A spring-loaded locking pin, 12.7 mm thick, drops through the foot of a hitch base. This part guides it above the foot and houses its spring. Each base has four, so 4,000 a year are needed.

It is welded to an upright steel wall; measure outwards from that wall and upwards from the foot's underside. The pin's axis is 25.4 mm out. The spring is 18.3 mm across and needs 61.9 mm of height. Under it a 4.8 mm cross pin, 38.1 mm long, rests on the part's lower guide and has to turn with the locking pin. A safety clip goes through the locking pin just below that guide, whose underside must be 38.1 mm up.

A rest block 9.5 mm thick is welded inside, against the wall side. Braking can press the pin sideways on the lower guide with about 3 kN. The assembly is powder coated and used outdoors.

Spring and cross pin together need 61.9 + 4.8 = 66.7 mm between two guides. A U bent from 4.76 mm plate and 76.2 mm high gives exactly that, with both guides and the back in one piece.

The back's thickness leaves 20.6 mm to the pin's axis. The cross pin sweeps 19.05 mm, so it clears the back by 1.6 mm. Turned without being lifted, it rides about 1.2 mm up the inside of the bend.

The legs are 38.1 mm long and wide, with 5.7 mm of metal beyond the guide holes and rounded noses. The 3 kN on the lower leg gives 3,000 x 25.4 / 1,150 mm³ = 66 MPa, so S235 will do and welds easily.

The holes are 14 mm, for 1.3 mm of play on the pin before the coat takes its share.

It is laser cut and bent twice on the brake. The U is twice as high as its legs are long, which leaves room for the punch at the second bend.

CAD program (FreeCAD, mm):

```python
"""Latch bracket, lying on its back: z points out from the wall and x runs along the height, with x = 0 at 76.2 mm above the foot's underside."""

import FreeCAD as App
import Part
from FreeCAD import Vector

IN = 25.4
PLATE = IN / 4
BODY_W = 27.5 * IN
LATCH_X = 15 * IN - BODY_W / 2
GUIDE_HOLE = 14
BRACKET_T = 3 / 16 * IN
BRACKET_H = 3 * IN
BRACKET_W = 1.5 * IN
BRACKET_LEG = 1.5 * IN
BRACKET_R, NOSE_R = BRACKET_T, 1.5 * IN


def rounded_block(length, height, z, radius):
    """Block centred on x and y, standing on z, with its two bottom edges along y rounded."""
    block = Part.makeBox(length, BRACKET_W, height, Vector(-length / 2, -BRACKET_W / 2, z))
    edges = [
        e for e in block.Edges
        if abs(e.CenterOfMass.z - z) < 1e-6 and abs(e.CenterOfMass.y) < 1e-6
    ]
    return block.makeFillet(radius, edges)


channel = rounded_block(BRACKET_H - 2 * BRACKET_T, 2 * BRACKET_LEG, BRACKET_T, BRACKET_R)
nose = Part.makeCylinder(
    NOSE_R, 2 * BRACKET_H, Vector(BRACKET_H, 0, BRACKET_LEG - NOSE_R), Vector(-1, 0, 0)
)
guide_hole = Part.makeCylinder(
    GUIDE_HOLE / 2, 2 * BRACKET_H, Vector(BRACKET_H, 0, LATCH_X - PLATE), Vector(-1, 0, 0)
)

bracket = rounded_block(BRACKET_H, BRACKET_LEG, 0, BRACKET_R + BRACKET_T)
bracket = bracket.cut(channel).common(nose).cut(guide_hole)

result = bracket.removeSplitter()
Part.show(result)
```
